This is the last link of a robot's finger: 10 a robot, 200 a year. Take its joint axis as x through the origin; the finger points along -z and closes toward +y.

It hangs in a fork 15.5 wide and 15 thick, with a slot of 7.4. The fork's end is rounded to a radius of 7.5 about the joint, and the slot's floor lies 8 above the axis. A 3 mm pin is fixed in the fork. The tip swings from 0 to 90 degrees and must not fold backward.

A thin braided line, 0.5 thick, leaves the fork at y +4.5 and closes the finger with up to 24 N. An elastic cord, 1.9 thick when stretched, leaves at y -4.5 and opens it with 3.7 N. Both end in this part, and we must be able to retie them. Neighbouring fingers stand 18 apart. Guests will touch it.

The elastic cord needs a steady lever as the joint bends. The tip therefore has a tongue, 7 wide, with a groove of 3.5 radius round the pin; the stretched cord then runs close to 4.5 from the axis. With the finger straight, the line's 24 N gives 24 x 4.5 = 108 N mm of closing torque, against 17 from the cord. In the bent joint the line runs straight across, so that at 90 degrees its lever is 8.8 and its torque 211 N mm.

Past the joint, two ways of 2.4 lead the cords down to a 2.5 cross hole at z -13.5. They are knotted there, where fingers can reach them. The line's knot is only about 1.5 thick: it would slip back up a way of 2.4, and the finger then couldn't close. The line's way therefore narrows to 1 for its last 2 above the cross hole, drilled after sintering.

The pin hole is 3.2, so the tip turns on the fixed pin. A heel on the tongue's back rises to 7.7. It meets the slot's floor after 0.3 and stops the finger from folding backward. The shoulders keep 0.5 from the fork's round end and are cut away on the closing side for 90 degrees of bend. On the finger's back a shoulder up to z -3.5 would run out to an edge only 0.1 thick, which sintering leaves ragged where guests touch it. There the shoulder therefore ends at z -6. It is 1.5 thick beside the tongue, and thins toward the finger's corners to an edge of about 60 degrees, which is sanded to a radius of 0.3 before painting.

The tip reaches 22 from the joint, tapers from 15.5 x 15, and its end is rounded by 5. These small ways and undercuts suit sintered PA12, which is then painted.

CAD program (CadQuery, mm):

```python
"""Fingertip."""

import cadquery as cq

FINGER_W = 15.5
FINGER_T = 15
TONGUE = 7
CORD_R = 4.5
FINGER_PIN = 3
TIP = 22
CORD_WAY = 2.4
LINE_WAY = 1  # drilled after sintering


def rod(d, half):
    return cq.Workplane("YZ").circle(d / 2).extrude(half, both=True)


def block(xs, ys, zs):
    """A box between two values of x, y and z."""
    (x0, x1), (y0, y1), (z0, z1) = xs, ys, zs
    return cq.Workplane("XY", origin=(x0, y0, z0)).box(x1 - x0, y1 - y0, z1 - z0, centered=False)


def both(half):
    return -half, half


def finger_section(z, less=0.0):
    section = cq.Sketch().rect(FINGER_W - less, FINGER_T - less).vertices().fillet(6 - less / 4).reset()
    return section.moved(cq.Location((0, 0, z)))


def finger_root(body):
    """The tongue at a link's own joint, grooved for the cords, and the room for the fork that holds it."""
    r = FINGER_T / 2
    groove = (
        cq.Workplane("YZ")
        .rect(FINGER_T + 2, FINGER_T + 1)
        .circle(CORD_R - 1)
        .extrude(1.5, both=True)
    )
    return (
        body.cut(rod(2 * r + 1, FINGER_W))
        .cut(block(both(FINGER_W), (0, FINGER_T), (-r - 0.5, r)))
        .cut(block(both(FINGER_W), both(FINGER_T), (-6, r)))  # any higher, the shoulder on the back would run out to a thin edge
        .union(rod(2 * r - 1, TONGUE / 2))
        .union(block(both(TONGUE / 2), both(r - 1.2), (-r - 1, 0)))
        .union(block(both(TONGUE / 2), (1.2 - r, -1), (0, r + 0.2)))  # this heel meets the fork's floor when the joint is straight
        .cut(groove)
        .cut(rod(FINGER_PIN + 0.2, FINGER_W))
    )


def cord_way(z0, z1, side, d=CORD_WAY):
    return cq.Workplane("XY", origin=(0, side * CORD_R, z1)).circle(d / 2).extrude(z0 - z1)


def make_fingertip():
    tip = (
        cq.Workplane("XY")
        .placeSketch(finger_section(0), finger_section(-TIP, 2.5))
        .loft()
        .faces("<Z")
        .edges()
        .fillet(5)
    )
    return (
        finger_root(tip)
        .cut(cord_way(-FINGER_T / 2, -14, -1))
        .cut(cord_way(-FINGER_T / 2, -10.25, 1))
        .cut(cord_way(-10, -14, 1, LINE_WAY))  # this narrow end holds the line's knot
        .cut(cq.Workplane("XZ", origin=(0, 0, -13.5)).circle(2.5 / 2).extrude(FINGER_T, both=True))  # the cords are knotted here
    )


result = make_fingertip()
```
